- Clamps the left half of a solar panel into its tray. A mirror-image rail does the right half, so this one must stop short of the centreline.
- Datum: the top of the tray's rim. Sideways sizes are from the centreline, lengthwise ones from the panel's rear edge.
- Panel: its top is 0.1 mm below the datum, its side edge at 20.5 mm. It is glued on foam pads, which keep it from sliding. Cells must not be shaded more than needed.
- Tray: outer wall at 23 mm. Two sockets, 2.2 mm across and 3 mm deep, lie 3 mm behind the panel at 3.8 and 19.3 mm. Two stubs stick out of the wall 8.5 and 15.5 mm ahead; they reach up to 1.4 mm below the datum.
- Near the front, 40 to 44.5 mm ahead, the wall has a ledge that faces down, 3.5 mm below the datum and 0.43 mm deep.
- A spring terminal lies behind the panel at 10 mm, its top 0.2 mm below the datum. Its lead goes back through a slot in the rim, 4 mm wide and 3.1 mm deep.
- Pressed on from above by a child, without tools.
- 200,000 a year.

The panel has to be held along its side and its rear, so the rail is an L: one leg down the side, the other behind the panel, ending 1.5 mm from the centreline. It laps the panel by only 0.5 mm at the side and 0.2 mm at the rear, which costs hardly any light. But the side leg also casts a shadow, so I keep its top 2 mm above the rim: with the sun 45° off to that side it shades 2.1 mm, about a twentieth of the panel. A leg 4.4 mm high would take about a tenth.

Two ribbed pegs, 2.8 mm long, hold the rear. At the front a peg would have to stand where the panel is, so a cheek 1.3 mm thick runs down outside the tray's wall. A catch on it reaches 0.45 mm in, so it takes the ledge's full 0.43 mm and its tip just touches the wall behind; the long side leg gives by those 0.02 mm. The cheek is short and stiff, so I keep the hook that shallow. Repeated snapping is to be tested.

The rear leg bridges the spring. The lead leaves below it, through the slot in the rim, and a notch 4 mm wide above keeps the lead in reach.

I mould the rail in ABS. The side leg is 4.4 mm wide, and at 2 mm high it is thin enough to need no coring; a solid bar 5.8 mm high would sink and cool slowly. The catch faces up and would need a slide. A window through the rail above it lets the mould's own half form it.

The model, in FreeCAD:

```python
"""Rail left. The origin is the tray's hinge, on the centreline; x runs to the rear, z up, and the left side is at -y.

The brief's datum, the top of the rim, is at z = 11.5, and the panel's rear edge at x = 11.3.
"""

import math
import FreeCAD as App
import Part
from FreeCAD import Vector


def rect(x0, y0, x1, y1):
    return [(x0, y0), (x1, y0), (x1, y1), (x0, y1)]


LINK = 5
PITCH = 7.5
DRAFT = 1
CORE_DRAFT = 0.6
BLEND = 0.6
EDGE = 0.35
LEAD_IN = 0.3
PLAY = 0.2
SLIP = 0.05
COLLAR = 0.4
BEAD = 0.25
SNUG, LAND, CRUSH, CRUSH_L, CRUSH_RAMP = 0.05, 0.5, 0.2, 2.2, 0.8
BEYOND = 60  # past any piece, for cuts that go right through
TRAY_FRONT = -39.5
TRAY_REAR = 17.8
TRAY_TOP = 11.5
TRAY_FLOOR = 8
RAIL_OUT, RAIL_IN, RAIL_END, RAIL_CHEEK, RAIL_SPLIT, RAIL_BOTTOM = 24.4, 20, 1.5, 23.1, 11.8, 6.6
RAIL_SIDE = [(-39.6, 8.5), (-37, RAIL_BOTTOM), (-21, RAIL_BOTTOM), (-15, 10.2), (19, 10.2), (19, 13.1), (15.3, 13.5), (-37.4, 13.5), (-39.6, 11.9)]  # low, to shade little and cool evenly
RAIL_GROOVE, RAIL_BEVEL, RAIL_BEVEL_END = 12.8, 1, 3
RAIL_PEGS = [(14.3, -19.3), (14.3, -3.8)]
RAIL_PEG = 2.2
RAIL_PEG_L = 2.8
CATCH = (-33, -29)
CATCH_DEPTH = 0.55
CATCH_WINDOW = 1.65
PANEL = (49, 41, 2.4)
PANEL_AT = -13.2
SPRING_AT = 10
SPRING_NOTCH = (3.5, 4)


def laid(corners, at):
    """Corners moved to a spot."""
    return [(x + at[0], y + at[1]) for x, y in corners]


def lean(height, draft=DRAFT):
    return abs(height) * math.tan(math.radians(draft))


PANEL_REAR = PANEL_AT + PANEL[0] / 2


def outline(corners, z=0, inset=0):
    """The wire of a counterclockwise outline with blended corners, drawn in by inset about the same blend centres."""
    spots = [Vector(x, y, z) for x, y in corners]
    normals, arcs, edges = [], [], []
    for a, b in zip(spots, spots[1:] + spots[:1]):
        along = (b - a).normalize()
        normals.append(Vector(along.y, -along.x, 0))
    for spot, before, after in zip(spots, normals[-1:] + normals, normals):
        r = math.copysign(BLEND, before.cross(after).z)
        centre = spot - (before + after) * (r / (1 + before.dot(after)))
        middle = (before + after).normalize()
        arcs.append([centre + normal * (r - inset) for normal in (before, middle, after)])
    for arc, following in zip(arcs, arcs[1:] + arcs[:1]):
        edges += [Part.Arc(*arc).toShape(), Part.makeLine(arc[2], following[0])]
    return Part.Wire(edges)


def polygon(points):
    return Part.Face(Part.makePolygon(points + points[:1]))


def slab(corners, z0, z1, draft=DRAFT):
    """An outline extruded from z0 to z1, drafted so that it narrows toward z1."""
    return Part.makeLoft([outline(corners, z0), outline(corners, z1, lean(z1 - z0, draft))], True, True)


def waisted(corners, thick, z=0):
    """A slab drafted both ways from its parting at z."""
    return slab(corners, z, z + thick / 2).fuse(slab(corners, z, z - thick / 2)).removeSplitter()


def pegs(spots, d, z0, z1, draft=0):
    """Pegs from z0 down to z1 with a lead-in at z1, which is smaller on thin ones."""
    r = d / 2 - lean(z1 - z0, draft)
    shapes = []
    for x, y in spots:
        shapes.append(Part.makeCone(r, d / 2, z0 - z1 - LEAD_IN, Vector(x, y, z1 + LEAD_IN)))
        shapes.append(Part.makeCone(r - min(LEAD_IN, r / 5), r, LEAD_IN, Vector(x, y, z1)))
    return shapes


def ribs(tip, foot, z0, z1, at, count=4):
    """Crush ribs with a square edge at radius tip, which sinks to radius foot at z1, where the mate comes on."""
    ramp, half = z1 + CRUSH_RAMP, tip - foot
    top, bend, end = Vector(tip, 0, z0), Vector(tip, 0, ramp), Vector(foot, 0, z1)
    right_top, right_bend = Vector(foot, -half, z0), Vector(foot, -half, ramp)
    left_top, left_bend = Vector(foot, half, z0), Vector(foot, half, ramp)
    faces = [
        polygon([right_top, top, left_top]),
        polygon([top, right_top, right_bend, bend]),
        polygon([left_top, top, bend, left_bend]),
        polygon([bend, right_bend, end]),
        polygon([left_bend, bend, end]),
        polygon([right_top, left_top, left_bend, end, right_bend]),
    ]
    rib = Part.Solid(Part.Shell(faces))
    spot = Vector(at[0], at[1], 0)
    return [rib.rotated(Vector(0, 0, 0), Vector(0, 0, 1), 360 * k / count).translated(spot) for k in range(count)]


def push_studs(spots, z0, z1, hole):
    """Press-in pegs along the mould's pull: a snug land runs from the root to just inside the hole's mouth, four crush ribs up to 2.5 mm in."""
    land, end = (z0 - min(LEAD_IN + length, z0 - z1 - LEAD_IN) for length in (LAND, CRUSH_L))
    shapes = [Part.makeCylinder((hole + SNUG) / 2, z0 - land, Vector(x, y, land)) for x, y in spots]
    shapes += pegs(spots, hole - SLIP, land, z1, CORE_DRAFT)
    for at in spots:
        shapes += ribs((hole + CRUSH) / 2, hole / 2 - 2 * SLIP, z0, end, at)
    return shapes


def rail_window():
    """The opening over a rail's catch, through which the mould forms it."""
    cheek = -RAIL_CHEEK - BEAD
    plan = rect(CATCH[0] - COLLAR, cheek, CATCH[1] + COLLAR, cheek + CATCH_WINDOW)
    return slab(plan, TRAY_TOP + PITCH, TRAY_FLOOR - SLIP, CORE_DRAFT)


def make_rail_left():
    front, bar, (deep, wide) = TRAY_FRONT + LEAD_IN, PANEL_REAR - PLAY, SPRING_NOTCH
    notch = laid([(0, -wide / 2), (-deep, -wide / 2), (-deep, wide / 2), (0, wide / 2)], (TRAY_REAR, -SPRING_AT))
    plan = [(front, -RAIL_OUT), (TRAY_REAR, -RAIL_OUT), *notch, (TRAY_REAR, -RAIL_END), (bar, -RAIL_END), (bar, -RAIL_IN), (front, -RAIL_IN)]
    low, high, root, tip = RAIL_BOTTOM + 2 * SLIP, TRAY_FLOOR - SLIP, -RAIL_CHEEK - PLAY, CATCH_DEPTH - RAIL_CHEEK
    catch = [(root, low), (2 * SLIP - RAIL_CHEEK, low), (tip, high - EDGE), (tip, high), (root, high)]
    bevel = laid([(-RAIL_BEVEL, -RAIL_BEVEL / 2), (2 * RAIL_BEVEL, 2 * RAIL_BEVEL), (-RAIL_BEVEL, 2 * RAIL_BEVEL)], (bar, RAIL_GROOVE))

    rail = waisted(plan, 2 * (RAIL_SPLIT - LINK), RAIL_SPLIT)
    side = polygon([Vector(x, -BEYOND, z) for x, z in RAIL_SIDE])
    rail = rail.common(side.extrude(Vector(0, 2 * BEYOND, 0)))
    rail = rail.cut(slab(rect(-BEYOND, -RAIL_CHEEK, BEYOND, LINK), LINK, TRAY_TOP, CORE_DRAFT))
    bevel_face = polygon([Vector(x, -RAIL_BEVEL_END, z) for x, z in bevel])
    rail = rail.cut(bevel_face.extrude(Vector(0, RAIL_BEVEL_END - RAIL_IN, 0)))
    rail = rail.cut(slab(laid(rect(-PITCH, -wide / 2, 1, wide / 2), (TRAY_REAR, -SPRING_AT)), RAIL_GROOVE + LINK, RAIL_GROOVE))
    studs = push_studs(RAIL_PEGS, TRAY_TOP, TRAY_TOP - RAIL_PEG_L, RAIL_PEG)
    catch_face = polygon([Vector(CATCH[0], y, z) for y, z in catch])
    rail = rail.multiFuse(studs + [catch_face.extrude(Vector(CATCH[1] - CATCH[0], 0, 0))]).removeSplitter()
    return rail.cut(rail_window()).removeSplitter()


result = make_rail_left()
Part.show(result)
```
